- First gear of a solar toy's gearbox, fitted by hand to the motor's shaft, which turns it. It drives a crown wheel at 6:1.
- Distances run along the motor's axis from the crown wheel's axis, which it crosses at right angles.
- The 0.8 mm motor shaft ends at 6.6 mm; the motor's nose starts at 9.6 mm. The front wall of the motor's cradle starts at 9.23 mm, with a notch 2.6 mm wide for the nose.
- The crown wheel has 36 teeth between 7.0 and 7.7 mm. They are 0.85 mm high, and their root plane lies 1.8 mm from the motor's axis. The wheel's disc ends at 7.8 mm.
- A 5 mm pinion turns on the crown wheel's own axis.
- Torque 0.064 N mm, up to 14,000 rpm, both ways, without grease.
- 200,000 a year.

At 6:1 a 36-tooth wheel needs six teeth. The wheel's tooth spacing at 7.2 mm radius is 2π × 7.2/36 = 1.26 mm, which is module 0.4. I shift the profile outward by half a module; that leaves a root of 0.88 mm radius, and 0.5 mm of wall around the bore. The tips clear the wheel's root plane by 0.08 mm.

The teeth run from 5.4 to 8.0 mm, so they cover the crown's teeth with room at both ends. A 3.6 mm collar behind them lengthens the seat. It is wider than the cradle's notch, so the cradle's wall limits its length, and not the motor's nose. A collar that stopped 0.5 mm short of the nose would be only 0.13 mm short of the wall; a slightly short shaft or the motor's end play could make it rub there. So the collar is 0.8 mm long, which leaves a gap of 0.43 mm and a bore 2.2 mm deep. The bore is blind: the shaft bottoms in it, and that sets the mesh position without a gauge.

Acetal runs dry at this speed. The 0.76 mm bore stretches 5 % on the shaft; the torque is tiny, but the grip has to be tested for creep. The mould parts at the collar, clear of the teeth.

CAD program (FreeCAD, mm):

```python
"""Motor pinion. The motor's shaft bottoms in it.
z = 0 is the toothed end, 5.4 mm from the crown wheel's axis; +z points to the motor."""

import FreeCAD as App
import Part
from FreeCAD import Vector
from math import acos, cos, degrees, pi, radians, sin, tan

STEEL_TIGHT = 0.04  # interference of a steel shaft in an acetal gear, on the diameter
LEAD = 0.3  # lead-in chamfers
FINE_MODULE = 0.4
MOTOR_TEETH = 6
MOTOR_SHAFT = 0.8
MOTOR_TIP = 6.6
MOTOR_PINION_END = 5.4
MOTOR_PINION_FACE = 2.6
MOTOR_PINION_L = 3.4  # the collar ends 0.43 mm short of the cradle's wall


def polar(r, angle):
    return Vector(r * cos(radians(angle)), r * sin(radians(angle)), 0)


def gear(module, teeth, shift=0.0, addendum=1.0, dedendum=1.25, thinned=0.12):
    """Involute teeth of 20 degrees, thinned by so many modules for backlash; one tooth points along x."""
    involute = lambda angle: tan(angle) - angle
    pressure, pitch = radians(20), module * teeth / 2
    base, tip, root = pitch * cos(pressure), pitch + module * (addendum + shift), pitch - module * (dedendum - shift)
    thick = module * (pi / 2 + 2 * shift * tan(pressure) - thinned)
    half = lambda r: degrees(thick / 2 / pitch + involute(pressure) - involute(acos(min(base / r, 1))))
    start = max(base, root)
    middle = (start + tip) / 2
    edges = []
    for k in range(teeth):
        a, step = 360 * k / teeth, 360 / teeth
        if root < start:
            edges.append(Part.LineSegment(polar(root, a - half(start)), polar(start, a - half(start))).toShape())
        edges.append(Part.Arc(*[polar(r, a - half(r)) for r in (start, middle, tip)]).toShape())
        edges.append(Part.Arc(polar(tip, a - half(tip)), polar(tip, a), polar(tip, a + half(tip))).toShape())
        edges.append(Part.Arc(*[polar(r, a + half(r)) for r in (tip, middle, start)]).toShape())
        if root < start:
            edges.append(Part.LineSegment(polar(start, a + half(start)), polar(root, a + half(start))).toShape())
        edges.append(Part.Arc(polar(root, a + half(start)), polar(root, a + step / 2),
                              polar(root, a + step - half(start))).toShape())
    return Part.Face(Part.Wire(edges))


def turned(*points):
    """A solid of revolution about z through (radius, z) points."""
    corners = [Vector(r, 0, z) for r, z in points]
    profile = Part.Face(Part.makePolygon(corners + corners[:1]))
    return profile.revolve(Vector(0, 0, 0), Vector(0, 0, 1), 360)


def bore(d, z0, z1):
    """The room of a blind hole that is entered at z0, with a lead-in at its open end."""
    r, way = d / 2, 1 if z1 > z0 else -1
    return turned((0, z0), (r + LEAD, z0), (r, z0 + way * LEAD), (r, z1), (0, z1))


pinion = gear(FINE_MODULE, MOTOR_TEETH, 0.5, 0.8, 1.3, 0).extrude(Vector(0, 0, MOTOR_PINION_FACE))
collar = Part.makeCylinder(1.8, MOTOR_PINION_L - MOTOR_PINION_FACE, Vector(0, 0, MOTOR_PINION_FACE))
pinion = pinion.fuse(collar).removeSplitter()
pinion = pinion.cut(bore(MOTOR_SHAFT - STEEL_TIGHT, MOTOR_PINION_L, MOTOR_TIP - MOTOR_PINION_END))

result = pinion
Part.show(result)
```
